In a syringe robot, a lead screw moves the syringe's plunger up and down by 80 mm. Design the piece that joins the screw's nut to the plunger's socket and keeps both from turning.

Seen from above, with the plunger's axis as datum:
- The socket, with an M12 × 1 male thread, at (0, 0).
- The nut, with an M10 × 1 male thread 10 mm long, at (0, -19).
- A fixed 6 mm guide bar at (17, -10), on which a plain bearing of 8.05 mm outside diameter and 20 mm length runs.

Another moving piece occupies everything behind y = 11.5. A thin lead runs round it, with its near side at x = 29, y = -30 and x = -13. The screw pushes with 50 N, 75 N at peak. The air may carry solvent vapour. Yearly need: 800.

The plunger stands 19 mm from the screw, so a 75 N push also tilts the piece with 1.4 N m. Spread over the 20 mm bearing this is about 71 N at each end, which the bar can take. What matters is that the three bores are parallel. I mill the piece from 6061 plate and cut all three in one set-up.

It is 10 mm thick, the full length of the nut's thread. The bearing's seat is 8.01 mm, for a press fit, and half the bearing's length stands out of the plate.

The outline follows the bores. It leaves 2.3 to 3 mm of wall at the thinnest places round them and 8 mm between the two threads. The rear edge is at y = 8.5, 3 mm clear of the neighbour that passes. The left side stays inside x = -8.5 and the right side ends at 24. Both right corners are cut off aslant, since no bore needs them. Corner radii are 5 and 6 mm.

CAD program (CadQuery, mm):

```python
"""Plunger coupler."""

import cadquery as cq

BUSH_SEAT = 8.01
COUPLER_T = 10
PLUNGER_SCREW = (0, -19)
STAY_BARS = [(17, -10), (17, 20)]
LEAD = 0.4

result = (
    cq.Workplane("XY")
    .polyline([(-8.5, 8.5), (-7.5, -27), (9, -27), (24, -15), (24, -4), (8, 8.5)])
    .close()
    .extrude(COUPLER_T)
    .edges("|Z and (not >X)")
    .fillet(6)
    .edges("|Z and >X")
    .fillet(5)
    .faces(">Z")
    .workplane(origin=(0, 0, COUPLER_T))
    .pushPoints([(0, 0)])
    .hole(12)  # M12 x 1
    .pushPoints([PLUNGER_SCREW])
    .hole(10)  # M10 x 1
    .pushPoints([STAY_BARS[0]])
    .cskHole(BUSH_SEAT, BUSH_SEAT + 2 * LEAD, 90)
)
```
